Two motor leads pass through the hollow shaft of a robot's forearm drive, which spins at up to 3,460 rpm while the forearm turns slowly. Something must keep the leads off it. Datum: the drive's output face, z = 0, forearm toward +z.
- Spinning shaft: 28 mm bore, rear end at z = -163.
- Forearm flange, which the part turns with: 26 mm bore from z = 2 to its front face at z = 14.
- Leads: 6 mm each. The second is drawn through with its 15 mm plug on, beside the first.
- The leads twist inside it as the forearm turns ±200°, so no sharp edges.
- It must not creep backward.
- 12 needed a year.

Plug and lead side by side take 15 + 6 = 21 mm, so the bore is 22 mm. The shaft leaves 28, and the tube between them is 25.7 mm outside: a wall of 1.85 mm and 1.15 mm of air all round.

It is turned from aluminium tube, stiff enough to stand free over its length, and smooth inside where the leads rub.

At the forearm's end the outside steps up to 26.04 mm and is pressed into the flange. A 30 mm collar, 3 mm thick, lies on the flange's front and stops it from creeping back. The tube ends at z = -166, 3 mm beyond the shaft, so a lead that sags there meets the tube first, which turns only as slowly as the forearm. Both mouths are chamfered inside, the front one by 1 mm.

The part in CadQuery (millimetres):

```python
"""J4 liner."""

import cadquery as cq

J4_WAVE_OUT = 25
J4_DISC = 14
J4_TAIL_Z = -100
J4_LINER = (26, 22)
J4_BRAKE = (80, 22)
J4_ENCODER = (58, 14)
J4_SHAFT_END = J4_TAIL_Z - J4_BRAKE[1] - J4_ENCODER[1] - 2

INNER = cq.selectors.RadiusNthSelector(0)
OUTER = cq.selectors.RadiusNthSelector(-1)

d, inside = J4_LINER
end, top = J4_SHAFT_END - 3 - J4_WAVE_OUT, J4_DISC
profile = [
    (inside / 2, end),
    ((d - 0.3) / 2, end),
    ((d - 0.3) / 2, 1),
    ((d + 0.04) / 2, 2),
    ((d + 0.04) / 2, top),
    ((d + 4) / 2, top),
    ((d + 4) / 2, top + 3),
    (inside / 2, top + 3),
]
liner = (
    cq.Workplane("XZ")
    .polyline(profile)
    .close()
    .revolve(360, (0, 0), (0, 1))
)
liner = liner.faces("<Z").edges(INNER).chamfer(0.6)
liner = liner.faces("<Z").edges(OUTER).chamfer(0.4)
liner = liner.faces(">Z").edges(OUTER).chamfer(0.5)
liner = liner.faces(">Z").edges(INNER).chamfer(1)

result = liner
```
